Each side of a tracked pool robot needs a cover over its wheels, removed by hand when a track is changed. One design should serve both sides, turned over about the track's long axis.

Datum: front axle; s along the line to the rear axle (331.4 mm away), t across it; x outward from the robot's centre plane.

- The track's inner face is a loop of 64 mm radius at the front and 34 mm at the rear, out to x 205.
- The wheels and the track's inner teeth reach x 199; a fixed disc of 20 mm radius on the front axle reaches x 201.5.
- The frame has sockets of 9.6 mm bore at (104, ±26) and (236, ±15), mouths at x 174, floors at x 165.
- It also has windows 12.4 mm wide across t: s 90.6 to 93.9 and s 244.1 to 247.4. Their inner edges are at about x 161.
- Overall half width: 225 mm at most.
- The cover rubs along pool walls, in sun and water.
- 60,000 a year.

Turning the cover over swaps +t and -t, so posts, clips and outline are symmetrical about the long axis and one ASA mould makes both sides.

The plate fills the track's loop with 0.5 mm of gap at its inner edge and ends at x 206, 1 mm outside the track, so it meets a wall first. It is 3.2 mm thick. Raised ribs remain between recesses 1.3 mm deep on the outer face, and two low ribs stiffen the inside.

Four hollow posts reach the socket floors. They set the cover's depth and take the knocks that fall between them, so the clips only have to hold it on.

The ends are weak: the front one stands 165 mm beyond the nearest posts. Even without the recesses (second moment of area about 460 mm⁴, modulus 2,200 MPa) it bends by 165³/(3 x 2,200 x 460) = 1.5 mm per newton. A light knock there shuts the 1 mm gap behind the rim, and the turning wheel takes the rest and rubs on it. That wear is to be tested along a pool wall.

Two clips 12 mm wide hook behind the frame with 0.7 mm of overlap. Their 42 mm length keeps them soft: bending one by 0.7 mm strains its root by 1.5 x 3.4 x 0.7/42² = 0.2%. Their catching faces are square, so a pull alone won't free them: each has to be pressed back from inside the frame. Removal by hand is therefore to be tested. Two slides in the mould free the barbs.

CAD program (CadQuery, mm):

```python
"""Side cover."""

import math
import cadquery as cq

DRAFT = 0.7
WALL = 2.6
ROUND, ROOT = WALL / 2, 0.8  # radii of the inside corners between walls, and at the roots of ribs and bosses
FRONT_R, REAR_R, WHEELBASE = 70, 40, 330  # over the track's lugs
FRAME_X = 165  # outer face of the chassis
COVER_X, COVER_EDGE, COVER_WALL, COVER_GAP, COVER_LAND = 206, 200, 3.2, 7.5, 63.1
COVER_POSTS = [(s, side * t) for s, t in ((104, 26), (236, 15)) for side in (1, -1)]  # along and across the track's axis
COVER_CLIPS = ((92, -1), (246, 1))
SPAN = math.hypot(WHEELBASE, FRONT_R - REAR_R)


def polar(radius, angle, centre=(0, 0)):
    return centre[0] + radius * math.cos(math.radians(angle)), centre[1] + radius * math.sin(math.radians(angle))


def lean(length, draft=DRAFT):
    return abs(length) * math.tan(math.radians(draft))


def across(x):
    """A workplane across x, with the track's axis along its own x."""
    return cq.Workplane("YZ", origin=(x, 0, 0))


TUB_HALF = 163.2


def teardrop(x, big, small):
    """A wire round two circles, across x."""
    rear = (SPAN, 0)
    side = 90 - math.degrees(math.asin((big - small) / SPAN))
    return (
        across(x)
        .moveTo(*polar(big, side))
        .threePointArc(polar(big, 180), polar(big, -side))
        .lineTo(*polar(small, -side, rear))
        .threePointArc(polar(small, 0, rear), polar(small, side, rear))
        .close()
    )


def drop_plate(*sections):
    """A plate through teardrops, each given as (x, big, small)."""
    return cq.Workplane(obj=cq.Solid.makeLoft([teardrop(*section).val() for section in sections], True))


COVER_RIBS = [(89, 22.6), (64, 21), (37, 20.4), (7, 19.6), (-26, 19), (-60, 18.6), (-97, 18.2), (-138, 17.8), (-180, 17.4)]


def make_side_cover():
    """Built along the track's axis, about the front axle; the same moulding serves both sides."""
    inside = COVER_X - COVER_WALL
    cover = drop_plate(*(
        (x, FRONT_R - g, REAR_R - g)
        for x, g in ((COVER_EDGE, COVER_GAP - 1), (COVER_X - 1.6, COVER_GAP - 0.8), (COVER_X, COVER_GAP + 1.5))
    ))
    gap = COVER_GAP + 1.6
    pocket = drop_plate(*(
        (x, FRONT_R - g, REAR_R - g)
        for x, g in ((COVER_EDGE - 1, gap), (inside, gap + lean(inside - COVER_EDGE + 1)))
    ))
    cover = cover.cut(pocket.faces(">X").edges().fillet(ROUND))

    # a land for the gate
    land = cq.Workplane("XY").box(COVER_X - COVER_EDGE + 1, 40, FRONT_R - COVER_LAND, centered=(False, True, False))
    cover = cover.cut(land.translate((COVER_EDGE - 1, 0, COVER_LAND)))

    relief = teardrop(COVER_X - 1.3, FRONT_R - 12, REAR_R - 11).extrude(2)
    for start, slope in COVER_RIBS:
        for side in (1, -1):
            rib = (
                across(COVER_X - 1.3)
                .transformed(rotate=(0, 0, side * slope), offset=(start, 0, 0))
                .rect(700, 3.6)
                .extrude(3, both=True)
            )
            relief = relief.cut(rib)
    cells = cq.Compound.makeCompound(relief.solids().filter(lambda s: s.Volume() > 60 * 2).vals())
    bevelled = drop_plate(*(
        (x, FRONT_R - gap - 1, REAR_R - gap) for x, gap in ((COVER_X - 1.3, 16.5), (COVER_X + 0.3, 12))
    ))
    cover = cover.cut(bevelled.intersect(cells))

    # posts that sit in the frame's sockets, and two clips
    root = inside + 0.5
    posts = across(root).pushPoints(COVER_POSTS).circle(9.9 / 2).extrude(FRAME_X - root, taper=0.55)
    ribs = across(root).pushPoints([(170, -14), (170, 14)]).rect(116, 1.6).extrude(-5.5, taper=DRAFT)
    cover = cover.union(posts).union(ribs)
    roots = cq.selectors.BoxSelector((inside - 0.2, 95, -35), (inside + 0.2, 245, 35), boundingbox=True)
    cover = cover.edges(roots).fillet(ROOT)
    cover = cover.cut(
        across(FRAME_X - 1).pushPoints(COVER_POSTS).circle(6 / 2).extrude(inside - FRAME_X + 1, taper=0.55)
    )
    catch = TUB_HALF - WALL
    hook = [(root, -1.3), (root, 2.1), (catch, 1.1), (catch, 2.1), (catch - 0.8, 2.1), (catch - 4.5, 0.2), (catch - 4.5, -0.9)]
    for s, way in COVER_CLIPS:
        clip = cq.Workplane("XY").polyline([(x, s + way * a) for x, a in hook]).close().extrude(8, both=True)
        sides = across(root).center(s, 0).rect(12, 12.8).extrude(150 - root, taper=DRAFT)
        cover = cover.union(clip.intersect(sides))
    return cover


result = make_side_cover()
```
